Job: hold the still ends of a centring rod, a dashpot and a position sensor behind a recoiling mass. The mass floats in a channel of a granite base, and the plate closes on the base's rear face.

Datum: the channel floor's edge on that face, and the vertical centreline between the two rods.

- Stone: two M8 threaded inserts, 30 below the floor, at ±30.
- Centring rod and dashpot rod: 28 above the floor, at ±20. Each has a shoulder against the plate's inner face and an M6 end for a nut outside. The centring rod is on the side toward the machine's middle, so the two swap places between the left and right channels.
- Sensor: M12×1 with 12 of thread, on the centreline, 43 above the floor, screwed in from outside.

Near the centreline the moving parts come within 19 of the stone's face. The centring rod pushes or pulls with up to 520 N, the dashpot with 30 N. One per channel, two channels, 12 machines: 24 a year.

The stone offers threads only below the channel floor, while everything to be held lies above it. So the part is a flat plate standing on edge, 90 wide, 104 high and 12 thick, milled from 6061 aluminium. It covers 47 mm of stone and rises 57 above the floor.

The worst case is a push away from the stone, with a lever of 28 + 30 = 58 mm to the screws. At their holes 72 mm of width remains: 520 × 58 / (72 × 12² / 6) = 17 N/mm². The plate then pivots on its lower edge, 17 below the screws, which together take 520 × 75 / 17 = 2.3 kN.

Twelve millimetres also gives the sensor's thread its full length, so the sensor needs no nut.

The holes for the two rods are equal and lie symmetrically about the centreline. One plate therefore fits both channels, although the rods change sides. All holes run straight through.

The model, in FreeCAD:

```python
"""Anchor plate. z = 0 lies 3 above the channel floor, x = 0 is the centreline, and y = 0 is the face on the stone."""

import FreeCAD as App
import Part
from FreeCAD import Vector

BACK = Vector(0, 1, 0)
SIDES = (-1, 1)
CLEAR = {2: 2.4, 3: 3.4, 4: 4.5, 5: 5.5, 6: 6.6, 8: 9, 10: 11, 12: 13.5}
SPRING_X = 50
DASHPOT_X = 90
ROD_Z = 25
CAP_X = (SPRING_X + DASHPOT_X) / 2
ANCHOR_T, ANCHOR_SCREWS = 12, [(CAP_X + s * 30, -33) for s in SIDES]
PROBE_Z = 40


def about(size, middle=0):
    return middle - size / 2, middle + size / 2


def block(x, y, z, r, axis):
    """A block between limits; its edges along axis have the radius r."""
    box = Part.makeBox(x[1] - x[0], y[1] - y[0], z[1] - z[0], Vector(x[0], y[0], z[0]))
    edges = [e for e in box.Edges if e.tangentAt(e.FirstParameter).cross(axis).Length < 1e-6]
    return box.makeFillet(r, edges)


def holes(points, way, d, depth):
    return [Part.makeCylinder(d / 2, depth, Vector(*point), way) for point in points]


def threaded(points, way, m, depth, pitch=None):
    """Threads that run through, or into a drilling; they are drawn plain, whatever their pitch."""
    return holes(points, way, m, depth)


anchor = block(about(90), (0, ANCHOR_T), (-50, PROBE_Z + 14), 4, BACK)
anchor = anchor.cut(
    holes([(x - CAP_X, 0, z) for x, z in ANCHOR_SCREWS], BACK, CLEAR[8], ANCHOR_T)
    + holes([(x - CAP_X, 0, ROD_Z) for x in (SPRING_X, DASHPOT_X)], BACK, CLEAR[6], ANCHOR_T)
    + threaded([(0, 0, PROBE_Z)], BACK, 12, ANCHOR_T, pitch=1)
)

result = anchor
Part.show(result)
```
